The intake room of a small vacuum pump lies between a valve plate and a cover, and the joint round it must hold 60 % vacuum. Design the seal.

- Both faces are flat and 27.8 across. Three feet on the cover keep them 1.2 apart.
- The feet are 5.4 across, on a radius of 11, at 60, 180 and 300°. The clamping screws run through them.
- The intake room has a round middle of radius 4.6 and three lobes of radius 3.2, which run out to centres 7.5 from the middle at 0, 120 and 240°.
- Round each lobe's centre the valve plate has three air holes, which reach 2.55 from that centre and must stay open. The end of a valve's stem, of radius 1.1, stands between them; the valve's rim moves on the plate's far side.
- The plastic faces are clamped by small tapping screws, so the seal should need little force.
- Indoor air, near a warm motor. One per pump, 1,500 a year.

Both faces are flat, so the seal can be a flat piece die cut from sheet, with no mould. Soft silicone of 40 Shore A seals at low force and stands the warmth.

The sheet is 1.5 thick. The feet stop the cover at 1.2, so the squeeze is 20 % however hard the screws are driven.

The opening follows the intake room exactly and leaves the air holes 0.65 free. The band around it is 3 wide, enough to handle and to lie without twisting. Its lobes reach a radius of 13.7, just inside the faces' edge at 13.9.

Between the lobes the outline passes the feet with 0.6 to spare. The screws therefore stay outside the seal, and it needs no screw holes that could leak.

The part in OpenSCAD (millimetres):

```openscad
// Pump gasket.

$fn = 96;

GASKET_T = 1.5;
GASKET_W = 3;
CUPS = 3;
CUP_CIRCLE = 7.5;
LOBE_R = 3.2;
PLENUM_R = 4.6;

// The three-lobed intake room over the pump's inlet valves.
module plenum_plan(grow = 0) {
    circle(r = PLENUM_R + grow);
    for (i = [0 : CUPS - 1])
        rotate(i * 360 / CUPS)
            hull() {
                circle(r = LOBE_R + grow);
                translate([CUP_CIRCLE, 0])
                    circle(r = LOBE_R + grow);
            }
}

linear_extrude(height = GASKET_T)
    difference() {
        plenum_plan(GASKET_W);
        plenum_plan();
    }
```
